- The upper end of an upright tail on a toy car. A child may fall on it, and the car drops back on to it each time it rears up.
- Heights count from the floor with the car on its wheels, in mm.
- Below it: a hard tail in two halves that close from left and right, ending at 152. Outside, the tail there is about 22 wide and 17 deep; its walls are 1.5.
- Each half has a tongue between 149.6 and 152 that reaches in to 7 from the middle.
- Nothing may be left for a child to pull off, and no glue is wanted.
- When the car stands on end, the rear ridge meets the floor at about 160, with 0.5 N at rest and more on landing.
- The packing tray limits the height to 240.
- 60,000 a year.

Falls and landings both ask for something that yields, so this end is TPE, injection moulded, and ends at 197 mm in a blunt point.

A plug continues 6 mm down inside the hard tail with 0.1 mm of play all round. Two side notches in it take the tongues. When the halves close, they trap the plug without glue. How hard a child can pull on it is to be tested.

A solid tip would be thick and stiff. An oval hollow runs up from the plug, 10.4 x 8.8 mm at its mouth and 2.6 x 2.2 mm at height 186, so the tip can squash and the walls cool more evenly. The mould parts along the front and rear ridges, with one slide for the hollow. A shallow groove at 172 mm is decoration.

The part in build123d (millimetres):

```python
"""Tail tip."""

import math
from functools import cache
from build123d import *

THIN = 1.5
FAR = 300
SIDES = (1, -1)
SEAM_W = 0.8
SEAM_DEPTH = 0.25
TIGHT = 0.05
LIP_PLAY = 0.1
TAIL_Y = 22
TAIL = ((92, 10.6, 21, 30, 18), (122, 12.2, 24.6, 30.4, 15.2), (154, 13.6, 24.6, 30, 11), (186, 12, 18.8, 22.6, 5.4), (194.4, 11.8, 16.2, 18.8, 3.2), (197, 13.2, 15, 16, 1.2))
TIP_Z = 152
TIP_BAND = 172
TIP_PLUG, TIP_NECK_X, TIP_NECK_H = 6, 7, 2.4  # the halves close on two notches in the plug of the tip
TIP_CORE = ((TIP_Z - TIP_PLUG, 22.4, 5.2, 4.4), (186, 19.5, 1.3, 1.1))  # (z, y, half width, half depth) of its hollow


def slope(angle):
    return math.tan(math.radians(angle))


def both_sides(half):
    """A whole outline from its half on +x."""
    return (*half, *((-p[0], *p[1:]) for p in half[::-1] if p[0]))


def outline(points, plane=Plane.XY):
    """A closed polygon as a face that looks along the plane's normal."""
    area = sum(a[0] * b[1] - a[1] * b[0] for a, b in zip(points, (*points[1:], points[0])))
    return Face(Wire.make_polygon([plane.from_local_coords(p) for p in (points if area > 0 else points[::-1])]))


def beside(points, by, closed=True):
    """The line that runs at a distance to the left of the given one."""
    points, out = [Vector(p) for p in points], []
    for k, p in enumerate(points):
        ways = [(b - a).normalized() for a, b, there in ((points[k - 1], p, k or closed), (p, points[(k + 1) % len(points)], k + 1 < len(points) or closed)) if there]
        middle = (ways[0] + ways[-1]).normalized()
        out.append((p.X - middle.Y * by / middle.dot(ways[0]), p.Y + middle.X * by / middle.dot(ways[0])))
    return out


def inside(points, by):
    area = sum(a[0] * b[1] - a[1] * b[0] for a, b in zip(points, (*points[1:], points[0])))
    return beside(points, math.copysign(1, area) * by)


def oblong(x, y, length, width):
    return ((x - length / 2, y - width / 2), (x + length / 2, y - width / 2), (x + length / 2, y + width / 2), (x - length / 2, y + width / 2))


def prism(points, start, end, draft=0.0, plane=Plane.XY):
    """The outline drawn from start to end along the plane's normal; with draft it narrows on its way."""
    if not draft:
        return Solid.extrude(outline(points, plane.offset(start)), plane.z_dir * (end - start))
    low = [plane.from_local_coords((*p, start)) for p in points]
    high = [plane.from_local_coords((*p, end)) for p in inside(points, abs(end - start) * slope(draft))]
    sides = [(low[k - 1], low[k], high[k], high[k - 1]) for k in range(len(low))]
    return Solid(Shell([Face(Wire.make_polygon(corners)) for corners in (low, high, *sides)]))


def across(points, start=-FAR, end=FAR, draft=0.0):
    """A side view (y, z), drawn along x."""
    return prism(points, start, end, draft, Plane.YZ)


def inset(rings, wall):
    """The points of a loft's sections, each moved inwards until all faces that meet there lie one wall further in."""
    count, last = len(rings[0]), len(rings) - 1
    middles = [sum(ring, Vector()) / count for ring in rings]
    fans = [sum(((a - m).cross(b - m) for a, b in zip(ring, ring[1:] + ring[:1])), Vector()).normalized() for ring, m in zip(rings, middles)]
    hand = math.copysign(1, fans[0].dot(middles[1] - middles[0]))
    moved = []
    for i, ring in enumerate(rings):
        moved.append([])
        for j, p in enumerate(ring):
            normals = [(rings[i + a][j] - p).cross(ring[(j + b) % count] - p).normalized() * (a * b * hand) for a in SIDES if 0 <= i + a <= last for b in SIDES]
            normals += [fans[i] * (hand if i == 0 else -hand)] * (2 if i in (0, last) else 0)
            u, v, w = (sum((n * n.dot(axis) for n in normals), axis * 0.03) for axis in (Vector(1, 0, 0), Vector(0, 1, 0), Vector(0, 0, 1)))
            push = sum(normals, Vector()) * wall
            moved[-1].append(p + Vector(push.dot(v.cross(w)), push.dot(w.cross(u)), push.dot(u.cross(v))) / u.dot(v.cross(w)))
    for i in (0, last):
        middle = sum(moved[i], Vector()) / count
        moved[i] = [p - fans[i] * (p - middle).dot(fans[i]) for p in moved[i]]
    return moved


@cache
def lofted(wall, rows, smooth=(), breaks=(), mirrored=True):
    rings = inset([[Vector(p) for p in (both_sides(row) if mirrored else row)] for row in rows], wall)
    count = len(rings[0])
    corners = [j for j in range(count) if (min(j, count - j) if mirrored else j) not in smooth]
    steps = [sum((ring[(j + 1) % count] - ring[j]).length for ring in rings) for j in range(count)]
    sections = []
    for ring in rings:
        edges = []
        for a, b in zip(corners, (*corners[1:], corners[0] + count)):
            points = [ring[j % count] for j in range(a, b + 1)]
            run = [sum(steps[k % count] for k in range(a, j)) for j in range(a, b + 1)]
            edges.append(Edge.make_spline(points, parameters=[s / run[-1] for s in run]) if b > a + 1 else Edge.make_line(*points))
        sections.append(Wire(edges))
    ends = (0, *breaks, len(rings) - 1)
    faces = [face for a, b in zip(ends, ends[1:]) for face in Shell.make_loft(sections[a:b + 1]).faces()]
    return Solid(Shell([Face(sections[0]), *faces, Face(sections[-1])]))


def skin(form, wall=0.0):
    """A solid lofted through the form's rows, one wall inside their surface.
    It is creased along the points that aren't "smooth", and across the rows named in "breaks"."""
    return lofted(wall, **form)


def shallow(tools, floor):
    """What the tools have outside floor: cutters for panel lines and recesses that follow a curved face."""
    return [solid for tool in tools for solid in tool.cut(floor).solids()]


def left_and_right(shapes):
    return [*shapes, *(shape.mirror(Plane.YZ) for shape in shapes)]


def tail_skin(wall=0.0):
    rows = tuple(((0, front, z), (0.52 * w, front + 0.44 * (wide - front), z), (w, wide, z), (0.62 * w, wide + 0.66 * (rear - wide), z), (0, rear, z)) for z, front, wide, rear,
                 w in TAIL)
    return skin(dict(rows=rows[:-2] if wall > 0.5 else rows, smooth=(1, 3), breaks=() if wall > 0.5 else (3,)), wall)


@cache
def tail_band(z):
    return shallow([prism(oblong(0, 20, 60, 40), z, z + SEAM_W)], tail_skin(SEAM_DEPTH))


def tip_neck(play):
    """Where a half reaches into the soft tip's plug."""
    return across(oblong(TAIL_Y, TIP_Z - TIP_NECK_H / 2 - play / 2, 40, TIP_NECK_H + play), 20, TIP_NECK_X - play)


def tip_core(grow=0.0):
    return Solid.make_loft([Wire(Edge.make_ellipse(wide + grow, deep + grow, Plane((0, y, z)))) for z, y, wide, deep in TIP_CORE])


with BuildPart() as tip:
    add(tail_skin() & prism(oblong(0, 20, 60, 40), TIP_Z, 200))
    add(tail_band(TIP_BAND), mode=Mode.SUBTRACT)
    add(tail_skin(THIN + LIP_PLAY) & across(oblong(TAIL_Y, TIP_Z - TIP_PLUG / 2 + 0.5, 40, TIP_PLUG + 1)))
    add([tip_core(), *left_and_right([tip_neck(TIGHT)])], mode=Mode.SUBTRACT)

result = tip.part
```
